A filter-regulator and a lubricator, 0.5 kg together, hang beside a bench press. They are screwed face to face, and the bracket is clamped between them.

Datum: the point where the pipe axis meets the filter's outlet face; x with the air flow, y toward the press, z up. Both faces have a 6 mm air bore, an O-ring of 10 bore in a 14 recess, and M4 screws at y ±20 in ears 10 across. The screws allow up to 4 between the faces. The press's side is a flat steel wall at y 30, reaching from well below the axis to z 17, with M4 threads at x 12.5 and 22.5, z 8. The units' bodies come within 20 of the axis.

People will lean on the unit: 100 N down at the pipe axis. The air is at 8 bar. One per press, 500 presses a year.

One sheet with one bend does it. DC01, 3 thick, is laser-cut, bent to an inner radius of 2, drilled and painted. One leg stands between the two units; the other runs 29 along the press's wall, outside the units' bodies.

The air passes through an 8 hole. That is wider than the 6 bore, so it doesn't throttle, and smaller than the O-rings' 10, so each ring seals on flat metal round it. Two 4.5 holes at y ±20 take the screws that join the units.

The bracket is 27 high and centred on the pipe axis. Its lower edge bears on the wall 21.5 below the bolts. With 100 N at 30 from the wall, the two bolts together pull about 3,000 / 21.5 = 140 N, which is little for M4. Toward its free end the plate tapers to 8, following the units' flanges. I estimate 67 MPa in the sheet; a load test should confirm it.

The model, in build123d:

```python
"""Air bracket. The origin is where the pipe axis meets the filter's face."""

from build123d import *

CLEAR = {3: 3.4, 4: 4.5, 5: 5.5, 6: 6.6, 8: 9}  # ISO 273 medium
COLUMN_W = 84
AIR_Y = -72
AIR_Z = 150
FILTER_X = -108
FILTER_HALF = 20
JOINER_Y = 20
EAR_D = 10
BRACKET_T, BRACKET_H, BRACKET_R, BRACKET_END, BRACKET_HOLE = 3, 27, 2, -59, 8
BRACKET_X = FILTER_X + FILTER_HALF
BRACKET_WALL, BRACKET_TIP, BRACKET_TIP_H = -COLUMN_W / 2 - AIR_Y, -JOINER_Y - EAR_D / 2, 8  # from the pipe axis to the press's wall and to the free end; height of that end
BRACKET_BOLTS = [(-75.5, 158), (-65.5, 158)]  # x, z from the press's own origin, like AIR_Y, AIR_Z and FILTER_X
DOWN = (Align.CENTER, Align.CENTER, Align.MAX)
PX = (1, 0, 0)
NX = (-1, 0, 0)
PY = (0, 1, 0)


def facing(origin, way, across=None):
    """A place at origin whose z axis points along way and whose x axis along across."""
    return Plane(origin, x_dir=across or (PY if way[0] else PX), z_dir=way).location


def drill(places, d, depth):
    """Flat-bottomed or through holes, against the z axis of each place."""
    with Locations(*places):
        Cylinder(d / 2, depth, align=DOWN, mode=Mode.SUBTRACT)


wall, end, tip = BRACKET_WALL, BRACKET_END - BRACKET_X, BRACKET_TIP
with BuildPart() as bracket:
    with BuildSketch() as plan:
        Polygon((0, tip), (BRACKET_T, tip), (BRACKET_T, wall - BRACKET_T), (end, wall - BRACKET_T), (end, wall), (0, wall), align=None)
        fillet(plan.vertices().sort_by_distance((0, wall))[0], BRACKET_R + BRACKET_T)
        fillet(plan.vertices().sort_by_distance((BRACKET_T, wall - BRACKET_T))[0], BRACKET_R)
    extrude(amount=BRACKET_H / 2, both=True)
    chamfer(bracket.edges().filter_by(Axis.X).group_by(Axis.Y)[0], (BRACKET_H - BRACKET_TIP_H) / 2, JOINER_Y, reference=bracket.faces().sort_by(Axis.Y)[0])
    drill([facing((0, 0, 0), NX)], BRACKET_HOLE, BRACKET_T)  # the air passes here
    drill([facing((0, j * JOINER_Y, 0), NX) for j in (-1, 1)], CLEAR[4], BRACKET_T)
    drill([facing((x - BRACKET_X, wall, z - AIR_Z), PY) for x, z in BRACKET_BOLTS], CLEAR[4], BRACKET_T)

result = bracket.part
```
